A battery vehicle has a rotary main switch that pokes up through its top cover. The cover must lift off without disturbing the switch, so the switch needs a support of its own.

Requirements, measured from the switch's axis:

- The switch has an M30 neck, a 40 mm round bezel above and a 36 mm hexagon nut below.
- An upright steel wall, 3 mm thick, stands 39 mm away on one side. Its top edge is level with the underside of the cover, and nothing may rise above that.
- A hand may lean on the knob with 100 N.
- The support stays on the vehicle for life and is coated with the chassis.
- 120 are needed a year.

A small cantilever from the wall is enough. I cut it by laser from 3 mm S235 and weld it to the wall before coating, with its top level with the wall's edge so that the cover lies flat over it.

The plate is 44 mm wide, 2 mm more than the bezel on each side, and reaches 22 mm past the switch's axis. The two free corners are rounded to 10 mm. A 30.5 mm hole passes the M30 neck, and the switch's own nut clamps it.

Leaning on the knob with 100 N at 39 mm gives 3.9 N m at the weld. Over a section of 44 by 3 mm that is 59 MPa, a quarter of the steel's yield, so the plate needs no fold or rib.

The model, in build123d:

```python
"""Switch plate. Carries the main switch, so that the top cover lifts off over it. Its origin is on the switch's axis."""

from build123d import *

SWITCH_D = 30
SWITCH_AT, SWITCH_BEZEL = (-222, 112), 40
PLATE_T = 3
BULKHEAD_X = 261


def holes(plane, *sets):
    """Circles on a plane; each set is a diameter and its centres."""
    with BuildSketch(plane) as sketch:
        for d, centres in sets:
            with Locations(*centres):
                Circle(d / 2)
    return sketch.sketch


def outline(plane, *corners):
    """A polygon; a third number at a corner is its radius."""
    with BuildSketch(plane) as sketch:
        Polygon(*[c[:2] for c in corners], align=None)
        for u, v, radius in (c for c in corners if len(c) == 3):
            fillet(sketch.vertices().sort_by_distance((u, v, 0))[0], radius)
    return sketch.sketch


root, half = -BULKHEAD_X - SWITCH_AT[0], SWITCH_BEZEL / 2 + 2
with BuildPart() as plate:
    extrude(outline(Plane.XY, (root, -half), (half, -half, 10), (half, half, 10), (root, half)), PLATE_T)
    extrude(holes(Plane.XY, (SWITCH_D + 0.5, [(0, 0)])), PLATE_T, mode=Mode.SUBTRACT)

result = plate.part
```
